At each rear corner of a refrigerator, the foamed cabinet stands above a thin machine deck. This piece carries the cabinet down to the levelling leg. Datum: deck top, inner face of the side wall, leg axis.

- The leg axis is 19.2 from the wall. An 11 mm rivet nut clamps through deck and bracket.
- The cabinet's underside is at 173.5, with 3.3 mm holes 44.2 from the wall, 16 before and behind the axis.
- The wall has 3.3 mm holes at 157.5, on the axis and 16 to each side.
- The leg pushes up with 500 N if the floor is uneven, and pulls down with 190 N when full drawers hang out.
- The left one takes a clinched M4 earth stud, on the axis at 98.5, which must conduct to the shell.
- Free space is 30 in front of the axis and 34 behind. Warm, splashed; 6,000 a year.

I fold a C from 3 mm S355: a foot on the deck, a web against the wall and a head under the cabinet. The head bears directly on the underside, so the push does not depend on rivets. They serve for the pull and for location.

Bending of the web sets the thickness. The leg pushes 17.7 mm from the middle of the web: 500 × 17.7 = 8.9 N m on the web, which is 39.5 wide at its row of rivet holes. That is 149 MPa, under half of yield.

The width of 50 fits the free space and leaves 9 mm beyond the outer rivets. The foot is 37 long, so about 12 mm of metal remains between the leg hole and the free edge. The head is 55, past the rivets at 44.2. The leg hole is 11.5 and the rivet holes 3.5, with room for the coat.

The finish is zinc, not paint, because the earth path runs through this piece. It is symmetrical about the leg axis and carries the stud hole, so one part serves both corners. It is laser cut and bent.

The part in OpenSCAD (millimetres):

```openscad
/*
Rear leg bracket, drawn in its place at the right rear corner.

X runs from the middle of the refrigerator, Y back from its front, Z up from the floor.
The brief's datum (wall, leg axis, deck top) lies at X 302.2, Y 545, Z 31.5.
*/

$fn = 96;

WIDTH = 606;
HALF = WIDTH / 2;
BASE_Z = 30;
PLATE = 1.5;
HEAVY = 3;
SHELL_T = 0.8;  // sides, top and floor
NICHE_Z = 205;
SIDE_X = HALF - SHELL_T;
DECK_Z = BASE_Z + PLATE;
RIVET_HOLE = 3.3;
LEG_X = 283;
LEG_YS = [115, 545];  // front and rear leg axes; this piece stands on the rear one
LEG_NUT = 11;
BRACKET_W = 50;
BRACKET_FOOT = 37;
BRACKET_HEAD = 55;
BRACKET_PITCH = 16;
BOND_Z = 130;
EPS = 0.01;

x = SIDE_X;
y = LEG_YS[1];
z = NICHE_Z;

function arc(c, r, from, to, n = $fn / 4) =
    [for (i = [0:n]) let (a = from + (to - from) * i / n) c + r * [cos(a), sin(a)]];

// sheet bent to an inside radius of its own thickness
module sheet() {
    low = [x - 2 * HEAVY, DECK_Z + 2 * HEAVY];
    high = [x - 2 * HEAVY, z - 2 * HEAVY];

    translate([0, y + BRACKET_W / 2, 0])
        rotate([90, 0, 0])
            linear_extrude(BRACKET_W)
                polygon(concat(
                    [[x - BRACKET_FOOT, DECK_Z]],
                    arc(low, 2 * HEAVY, -90, 0),
                    arc(high, 2 * HEAVY, 0, 90),
                    [[x - BRACKET_HEAD, z],
                     [x - BRACKET_HEAD, z - HEAVY]],
                    arc(high, HEAVY, 90, 0),
                    arc(low, HEAVY, 0, -90),
                    [[x - BRACKET_FOOT, DECK_Z + HEAVY]]
                ));
}

// goes down from the origin through one thickness of sheet
module hole(d) {
    translate([0, 0, -HEAVY - 1])
        cylinder(d = d, h = HEAVY + 1 + EPS);
}

difference() {
    sheet();

    // rivets to the side wall and to the underside of the cabinet
    for (dy = [-BRACKET_PITCH, 0, BRACKET_PITCH])
        translate([x, y + dy, z - 16])
            rotate([0, 90, 0])
                hole(RIVET_HOLE + 0.2);  // with room for the coat
    for (dy = [-BRACKET_PITCH, BRACKET_PITCH])
        translate([HALF - 45, y + dy, z])
            hole(RIVET_HOLE + 0.2);

    // leg nut in the foot
    translate([LEG_X, y, DECK_Z + HEAVY])
        hole(LEG_NUT + 0.5);

    translate([x, y, BOND_Z])
        rotate([0, 90, 0])
            hole(4);  // the left one takes the earth stud of the shell
}
```
